- Carries the flight display in front of two seats. Datum: the middle of the dash's rear edge, measuring down along the panel, which leans 20 degrees so that it faces aft and up.
- Dash: a 1.5 mm aluminium sheet with a straight rear edge 600 mm wide.
- Two upright aluminium plates, 1.5 mm thick, back the panel at 260 mm each side and reach about 200 mm down.
- Display: 270 × 175 × 28 mm, 0.9 kg, M4 threads on a 75 mm square centred 105 below the datum. Two 5 mm leads leave the middle of its back.
- Load: 9 g forward, 80 N.
- Space: 600 × 250 mm. Dry cabin.
- 2 a year.

One flat sheet does this job, since the dash and the two backing plates supply the stiffness. I laser-cut 2 mm 5052, which can be welded to all three and then painted with them.

At 560 × 220 mm it reaches 20 mm past each backing plate and from 5 mm above the dash to 215 below. The corners are rounded to 15 mm, as knees and hands pass close by.

Four 4.5 mm holes on the 75 mm square take the display's screws. A 24 mm hole in their middle lets both leads through.

At 9 g the display pushes with 80 N in the middle of a 520 mm span, so 10 N m. Across the 24 mm hole that gives about 80 MPa, before counting the dash's help along the top edge.

The part in FreeCAD (millimetres):

```python
"""Instrument panel. The origin is the middle of its back face, 105 mm down the panel from the datum; y points up the panel and z toward the seats."""

import FreeCAD as App
import Part
from FreeCAD import Vector

CLEAR = {3: 3.4, 4: 4.5, 5: 5.5, 6: 6.6, 8: 9, 12: 13.5, 22: 22.4, 40: 40.5}  # clearance holes
PANEL_SIZE = (560, 220, 2)
VESA = 75


def grid(width, length):
    return [(a * width / 2, b * length / 2) for a in (1, -1) for b in (1, -1)]


panel = Part.makeBox(*PANEL_SIZE, Vector(-PANEL_SIZE[0] / 2, -PANEL_SIZE[1] / 2, 0))
corners = [e for e in panel.Edges if e.BoundBox.ZLength > PANEL_SIZE[2] / 2]
panel = panel.makeFillet(15, corners)

holes = [Part.makeCylinder(12, PANEL_SIZE[2] + 2, Vector(0, 0, -1))]
for x, y in grid(VESA, VESA):
    holes.append(Part.makeCylinder(CLEAR[4] / 2, PANEL_SIZE[2] + 2, Vector(x, y, -1)))
panel = panel.cut(holes)

result = panel
Part.show(result)
```
